Heavy wires to a drone's motor pass through the hollow aluminium root of a folding arm. Just behind the hinge they must be held in the middle of the bore, so that folding the arm does not rub them on its edge.

- Bore: 36 mm, smooth and fully round from the joint face to 40 mm behind it.
- Bundle: two wires of 8.5 mm side by side and one 3.6 mm signal lead lying against them, in a thin braid.
- The arm folds by up to 139°, by hand, before and after each day's work.
- The part must stay in place without screws or glue, and let the bundle be drawn through at assembly.
- Damp, dust and vibration; no sharp edges toward the wires.

Needed: 12,000 a year, four in each drone.

Soft, tough and weatherproof means rubber, and the shape is the same all the way through. So it is cut from 8 mm EPDM sheet with a steel-rule die, with no mould to build.

The disc is 36.6 mm across for a 36 mm bore. Those 0.6 mm of squeeze hold it by friction alone. Its 8 mm thickness keeps it from tipping in the bore when the wires pull sideways, and it fits well within the 40 mm of round bore.

The opening follows the bundle. Two wires side by side take 17 mm, and a wire and the signal lead take 8.5 + 3.6 = 12.1 mm. Even a braid 0.25 mm thick makes that 17.5 × 12.6 mm. Pressed into the bore, the disc closes the opening by about 0.6 mm each way. One of 18 × 12.8 mm, enough for the bare wires, would shrink to 17.4 × 12.2 mm, pinch the bundle and drag on it when it is drawn through. So the opening is 19 mm wide and 14 mm high. Pressed in, it measures about 18.4 × 13.4 mm, which leaves the bundle about 0.8 mm of play. Its corners have a 6 mm radius, which the round wires clear.

The part in build123d (millimetres):

```python
"""Cable bush."""

from collections import namedtuple
from math import acos, sin, tan
from build123d import *

ROOT_WAY = 36
CABLE_BUSH, BUNDLE = (26, 8), (19, 14)      # behind the joint face, thick; the way for two 8.5 wires side by side and their CAN lead, with room for braid and squeeze
CUT = Mode.SUBTRACT


def oblong(x0, x1, y0, y1, r=0):
    return [(x0, y0, r), (x1, y0, r), (x1, y1, r), (x0, y1, r)]


def centred(long, wide, r=None, at=(0, 0)):
    """An oblong about a point, with round ends unless a corner radius is given."""
    return oblong(at[0] - long / 2, at[0] + long / 2, at[1] - wide / 2, at[1] + wide / 2, r or min(long, wide) / 2)


def corner_arcs(corners):
    """Start, middle and end of the arc at each corner (u, v, radius)."""
    points, arcs = [Vector(*c[:2]) for c in corners], []
    for k, corner in enumerate(corners):
        here, r = points[k], corner[2] if len(corner) > 2 else 0
        back, on = (points[k - 1] - here).normalized(), (points[(k + 1) % len(points)] - here).normalized()
        half = acos(max(-1, back.dot(on))) / 2
        arcs.append((here + back * r / tan(half), here + (back + on).normalized() * (r / sin(half) - r), here + on * r / tan(half)) if r else (here,) * 3)
    return arcs


def turning(corners):
    return 1 if sum(a[0] * b[1] - a[1] * b[0] for a, b in zip(corners, [*corners[1:], corners[0]])) > 0 else -1


def outline_edges(corners):
    arcs, edges = corner_arcs(corners[::turning(corners)]), []
    for (start, middle, end), following in zip(arcs, [*arcs[1:], arcs[0]]):
        if (end - start).length > 1e-6:
            edges.append(Edge.make_three_point_arc(start, middle, end))
        if (following[0] - end).length > 1e-6:
            edges.append(Edge.make_line(end, following[0]))
    return edges


def outline(corners, plane=Plane.XY):
    """A sketch of lines and corner radii."""
    return plane * Face(Wire(outline_edges(corners)))


def drill(holes):
    """Cuts a table of holes; threads stand at their major diameter."""
    for cutters in ([(h, h.d, h.depth) for h in holes], [(h, h.tap, h.thread) for h in holes if h.tap]):
        if cutters:
            add([Solid.make_cylinder(d / 2, depth + 1, Plane(origin=Vector(h.at) - h.along, z_dir=h.along)) for h, d, depth in cutters], mode=CUT)


Blank = namedtuple("Blank", "corners holes t windows", defaults=((),))
BUSH_RING = Blank(centred(ROOT_WAY + 0.6, ROOT_WAY + 0.6), [], CABLE_BUSH[1], [centred(*BUNDLE, 6)])
blank = BUSH_RING
threads = ()

with BuildPart() as plate:
    with BuildSketch():
        add(outline(blank.corners))
        for x, y, d in blank.holes:
            with Locations((x, y)):
                Circle(d / 2, mode=CUT)
        for window in blank.windows:
            add(outline(window), mode=CUT)
    extrude(amount=blank.t)
    drill(threads)

result = plate.part
```
